We need a fixed axle for one overhung wheel of a hay trolley, 20,000 a year.

Take the inner face of the frame's boss as zero. The boss is 19 mm thick, with a 13 mm hole. On the inner side runs a wheel with a 16 mm bore and a hub 23 mm long. It must spin freely, with a little end play, and never come off. Up to 2.1 kN acts on the wheel, 14 mm from the boss face.

Track hangers pass close by, so nothing may reach further than 28.5 mm from the boss face on the wheel's side. The barn is damp and dusty, and nobody will ever retighten anything.

Nothing may work loose, so the axle is a rivet: it goes in from the wheel's side and its end is peened over outside the boss. C10C steel is soft enough for that, and cold heading makes the shape with little waste at 20,000 a year.

The journal is 15.85 mm in diameter, for 0.15 mm of play, and 23.6 mm long. Its shoulder seats on the boss, so the peening clamps the frame and leaves the wheel 0.6 mm of end play. A 22 mm head retains the wheel. It is 4 mm thick and ends 27.6 mm from the boss, inside the limit.

The weakest section is the 12.9 mm shank at the shoulder: 2,100 N × 14 mm is 29 N·m, which gives 139 MPa. The peened head is 16 mm across.

The model, in CadQuery:

```python
"""Stub axle. The shoulder is at z = 0, with the journal above it. With a tail, the axle before it is peened."""

import cadquery as cq

END_PLAY = 0.6  # of the wheel on its journal
WHEEL_HUB_L = 23
WHEEL_BORE = 16
AXLE_PEEN_D = 16
AXLE_PEEN_H = 3.5
AXLE_HOLE = 13
AXLE_HEAD_D = 22
AXLE_HEAD_H = 4
JOURNAL_D, JOURNAL_L, SHANK_D = WHEEL_BORE - 0.15, WHEEL_HUB_L + END_PLAY, AXLE_HOLE - 0.1
BOSS_IN = 37
BOSS_OUT = 56


def rivet_head(d, h, z, way):
    """A pan head that stands on z."""
    rim = (d / 2, z + way * h * 0.6)
    crown = (d / 4, z + way * h)
    section = (
        cq.Sketch()
        .polygon([(0, z), (d / 2, z), rim, crown, (0, z + way * h), (0, z)])
        .vertices(cq.selectors.NearestToPointSelector((*rim, 0)))
        .fillet(h / 3)
        .reset()
        .vertices(cq.selectors.NearestToPointSelector((*crown, 0)))
        .fillet(d / 3)
        .reset()
    )
    return cq.Workplane("XZ").placeSketch(section).revolve(360, (0, 0, 0), (0, 1, 0))


tail = 0

grip = BOSS_OUT - BOSS_IN + tail
axle = (
    cq.Workplane("XY")
    .circle(SHANK_D / 2)
    .extrude(-grip)
    .union(cq.Workplane("XY").circle(JOURNAL_D / 2).extrude(JOURNAL_L))
    .union(rivet_head(AXLE_HEAD_D, AXLE_HEAD_H, JOURNAL_L, 1))
)
if not tail:
    axle = axle.union(rivet_head(AXLE_PEEN_D, AXLE_PEEN_H, -grip, -1))

result = axle
```
